Forty cushions a year are needed for the shin side of a leg brace. Each is sewn to the inside of a hook-tape strap, 44 mm wide, that crosses the front of the leg 117 mm below the knee. The strap's inner face has a 22 mm flat in front. From there it curves at a 49 mm radius, through 90 degrees to the outer side and 75 degrees to the inner. The cushion's middle sits 5 mm below the strap's. When the knee drive bends the leg, the strap presses on the shin with up to 350 N, over skin that may have no feeling.

Skin without feeling gives no warning, so the aim is a large, soft area. The pad covers the flat and 68 degrees of each curve, about 135 mm along its middle. It ends 7 degrees inside the shorter end of the hook tape, so both ends can be sewn down.

The strap backs 43 mm of the pad's 52 mm width, so it presses on roughly 107 by 43 mm seen from the front: 350 N gives 0.08 MPa on average, and more on the ridge of the shin. Held for hours, even 0.004 MPa can starve skin of blood. So this load may come only in passing, as in a step, and the skin under the pad must be looked at after each wearing. Set 5 mm low, it reaches 9 mm past the strap's lower edge. About 1 mm of the upper edge stays uncovered, which I accept.

Felt, 3 mm thick, bends round the curve without creasing and takes a needle. It is a plain rectangle cut flat, the same for either leg.

The model, in CadQuery:

```python
"""Calf strap pad, bent as worn. Z runs up the leg from the pad's own middle, 5 mm below the strap's; the front is toward -X and the outer side toward +Y."""

import math
import cadquery as cq

KNEE_HALF = 51  # from the middle of the knee to either knee joint
BAR_W, BAR_T = 20, 5
TAB_T = 10
CHANNEL_FLOOR = TAB_T - BAR_T
BAR_HALF = KNEE_HALF + CHANNEL_FLOOR  # to the inner face of an upright at the knee
STRAP_T = 2
CALF_STRAP_DEPTH = 63
STRAP_PAD_T = 3
STRAP_PAD_W = 52
STRAP_PAD_SHORT = 22

# The middle line of the strap round the front of the leg
outer, inner = BAR_HALF + BAR_T + 1.5 * STRAP_T, BAR_HALF + BAR_T + STRAP_T / 2
radius = CALF_STRAP_DEPTH - BAR_W / 2 - STRAP_T / 2

# The pad lies inside the front of the strap and its hook strap
pad_outer = radius - 1.5 * STRAP_T
pad_inner = pad_outer - STRAP_PAD_T
sweep = 90 - STRAP_PAD_SHORT


def bend_point(centre_y, r, angle):
    """A point on a bend, so many degrees round from the front toward the outer side."""
    a = math.radians(angle)
    return -BAR_W / 2 - r * math.cos(a), centre_y + r * math.sin(a)


outer_y, inner_y = outer - radius, radius - inner  # the centres of the two bends

result = (
    cq.Workplane("XY")
    .moveTo(*bend_point(outer_y, pad_outer, sweep))
    .threePointArc(bend_point(outer_y, pad_outer, sweep / 2), bend_point(outer_y, pad_outer, 0))
    .lineTo(*bend_point(inner_y, pad_outer, 0))
    .threePointArc(bend_point(inner_y, pad_outer, -sweep / 2), bend_point(inner_y, pad_outer, -sweep))
    .lineTo(*bend_point(inner_y, pad_inner, -sweep))
    .threePointArc(bend_point(inner_y, pad_inner, -sweep / 2), bend_point(inner_y, pad_inner, 0))
    .lineTo(*bend_point(outer_y, pad_inner, 0))
    .threePointArc(bend_point(outer_y, pad_inner, sweep / 2), bend_point(outer_y, pad_inner, sweep))
    .close()
    .extrude(STRAP_PAD_W / 2, both=True)
)
```
